On a spraying boom, a hydraulic cylinder works inside a steel drum, 300 mm outside with a 6 mm wall. A 25 mm thick cover closes the drum's end and anchors the cylinder, which can push it off with 238 kN acting 30 mm from the drum's axis. Eight M12 × 45 bolts of grade 10.9 hold the cover, on a 254 mm circle at 40° steps, with the ninth place left free. Design what they screw into at the drum's end; it must lie flush and stay inside the drum. Cylinder and cover come out together and need a free circle of 200 mm. A 56 mm hose hole in the cover, centred 83 mm from the axis, must stay open too. Twenty a year.

A 6 mm wall can't take M12 threads, so a ring goes inside the drum's end and is welded there. I cut it by laser from 20 mm S355. Its outside is 287.6 mm, 0.2 mm clear all round in the 288 mm drum, so it slips in and centres itself.

That weld needs a groove. On a square outer edge, flush with the drum's end, a bead would hold the cover off, and behind the ring a torch hardly reaches. So the outer edge on the cover's side has a 5 mm × 45° bevel, turned after cutting, which is welded full all round and ground flush. On 905 mm of seam, 5 mm deep, the 238 kN make 53 MPa and their offset 22 more; 75 MPa is well within what S355 bears.

The thickness equals what the bolts have left: 45 − 25 = 20 mm of thread, 1.7 times their diameter. Shared evenly, 238 kN is 30 kN a bolt. The 30 mm offset adds up to 14, so the worst one sees 44 kN, still below the tightening force of a 10.9 bolt.

The hose hole decides the bore, since its far edge lies 111 mm from the axis. A 224 mm bore just clears it and passes the cylinder easily. Between bore and threads 9 mm of steel remains, between threads and bevel 5.8 mm.

The part in CadQuery (millimetres):

```python
"""Drum ring."""

import cadquery as cq

LUG_T = 20
DRUM_D, DRUM_T = 300, 6
DRUM_BOLT_D = 12


def make_drum_ring():
    # Inside the drum's end
    return (
        cq.Workplane("XY")
        .circle((DRUM_D - 2 * DRUM_T - 0.4) / 2)
        .extrude(LUG_T)
        .faces("<Z")
        .edges()
        .chamfer(5)  # groove on the cover's side, welded full and ground flush
        .faces(">Z")
        .workplane(origin=(0, 0, 0))
        .hole(224)
        .polarArray(127, 5, 40, 8, fill=False)
        .hole(DRUM_BOLT_D)
    )


result = make_drum_ring()
```
